- Locates a load frame on a rising table when the vehicle below is up to 10 mm out of place.
- Datum: the table's upper face. The part stands in a seat 24.15 mm wide and 3 mm deep; an M8 countersunk screw comes up through the 7 mm left below it and reaches 13 mm beyond.
- The frame's plate comes to rest from 10 to 18 mm up. On one table it has 28.5 mm round holes; on the other it has slots, three 30 mm wide and one only 24.5.
- Over two of the four slots a second, sliding plate lies from 19 to 27 mm up, with slots 28 mm wide. It pushes this part sideways.
- Side force: some 450 N in a stop with 300 kg aboard, and 860 N in the first swing of a stop on the brakes alone, when the second plate's springs (43 N/mm) give 20 mm; possibly all on one.
- Thousands of dockings a year, steel on steel, dry.
- Low height matters, because the vehicle drives in underneath the frame.
- 800 a year.

What has to be caught sets the tip. In the narrowest slot half the width is 12.25 mm, so a 3 mm tip catches 10.75 mm of offset. In the round holes it catches 12.75.

The body is a straight 24 mm cylinder up to 27 mm, since both plates must bear on an upright wall and not ride up a slope. Above it the nose tapers over only 15 mm, about 35 degrees from the axis. That keeps the height to 42 mm and is still steep enough for the frame to slide into place.

I turn it from C45 bar and induction-harden the nose and the upper part of the cylinder, where the frame slides on and the second plate pushes. The hard zone stops clear of the M8 thread, which is 15 mm deep from below, so the frame's own plate comes to rest mostly on soft steel. The foot goes 3 mm into the seat and bears on 2.5 mm of that, where 860 N is 860/(24 × 2.5) = 14 MPa, little for steel, so the screw sees no shear. A small chamfer leads it in.

CAD program (FreeCAD, mm):

```python
"""Cone."""

import FreeCAD as App
import Part
from FreeCAD import Vector

SUPPORT_T = 8
FOOT = (20, 26, 8)
YOKE_T = 8
YOKE_GAP = 1
CONE_D = 24
CONE_H = 42
CONE_TIP = 3
CONE_TAP = 15
CONE_SUNK = 3
RUNWAY = (72, 26, 2)  # hard strips on the table, 2 mm thick, under the frame's feet or rollers


def section(points):
    """The half section (radius, z) of a round piece."""
    corners = [Vector(r, 0, z) for r, z in points]
    return Part.Face(Part.makePolygon(corners + corners[:1]))


def cone_profile():
    r = CONE_D / 2
    return [(0, CONE_H), (CONE_TIP / 2, CONE_H), (r, RUNWAY[2] + FOOT[2] + SUPPORT_T + YOKE_GAP + YOKE_T), (r, 0.5 - CONE_SUNK), (r - 0.5, -CONE_SUNK), (0, -CONE_SUNK)]


cone = section(cone_profile()).revolve(Vector(0, 0, 0), Vector(0, 0, 1), 360)
cone = cone.cut(Part.makeCylinder(8 / 2, CONE_TAP, Vector(0, 0, -CONE_SUNK)))

result = cone
Part.show(result)
```
